- Connects a servo arm to the aileron horn on a small drone's wing.
- Datum: the hole in the servo arm. The horn's hole is 45.4 mm aft and 2.5 mm lower when the aileron is neutral.
- Both levers are 2 mm thick, lie in the same plane and have 1.3 mm holes. They turn about parallel axes.
- Room across the levers, in the slot in the wing's top that the servo arm swings in: 5.5 mm on one side of their middle plane, 4.5 mm on the other. At neutral both holes stand at least 4 mm above the wing's top, where both sides are open.
- Force: the servo stalls at 0.3 N m on a 15 mm arm, so 20 N, push or pull.
- Little free play is allowed, or the aileron may flutter.
- It must come off for servo changes. Outdoors, dry.
- Ten a year.

A bent wire serves as rod and both pivots at once, so there are no joints to add play. It is 1.2 mm thick, a close fit in the 1.3 mm holes.

The ends are bent square, 45.5 mm apart, and pass straight through the levers. The shank therefore runs 3.5 mm beside their middle plane, and 20 N bends it with 70 N mm. On a section modulus of 0.17 mm³ that is about 410 MPa. Under push the wire also bows, which raises the moment by 31% to about 92 N mm, and the stress to about 540 MPa. Mild steel would take a set; spring steel does not. In compression the wire buckles at about 100 N, five times the load.

The bends have a 1.8 mm centreline radius, so the wire is straight again before it enters the lever. Each end stands 2.5 mm beyond the lever, enough for a push-on clip that can be pulled off for service. Both bends face the same way, so the piece also fits the other wing when turned over.

The model, in CadQuery:

```python
"""Pushrod. Wire with a square bend at each end, which goes straight through its lever and takes a keeper"""

import cadquery as cq

AILERON_AXIS = (110.4, -4.25)
HORN_HOLE = 14
PUSHROD = 1.2
SERVO_AXIS = (65, 1.5)
SERVO_ARM = 15
PUSHROD_SPAN = cq.Vector(AILERON_AXIS[0] - SERVO_AXIS[0], HORN_HOLE - SERVO_AXIS[1] - SERVO_ARM)
PUSHROD_JOG = 7
PUSHROD_R = 1.8

span, jog = PUSHROD_SPAN.Length, PUSHROD_JOG / 2
path = (
    cq.Workplane("XY")
    .moveTo(jog, 0)
    .lineTo(PUSHROD_R - jog, 0)
    .tangentArcPoint((-PUSHROD_R, PUSHROD_R))
    .lineTo(-jog, span - PUSHROD_R)
    .tangentArcPoint((PUSHROD_R, PUSHROD_R))
    .lineTo(jog, span)
)

result = cq.Workplane("YZ", origin=(jog, 0, 0)).circle(PUSHROD / 2).sweep(path)
```
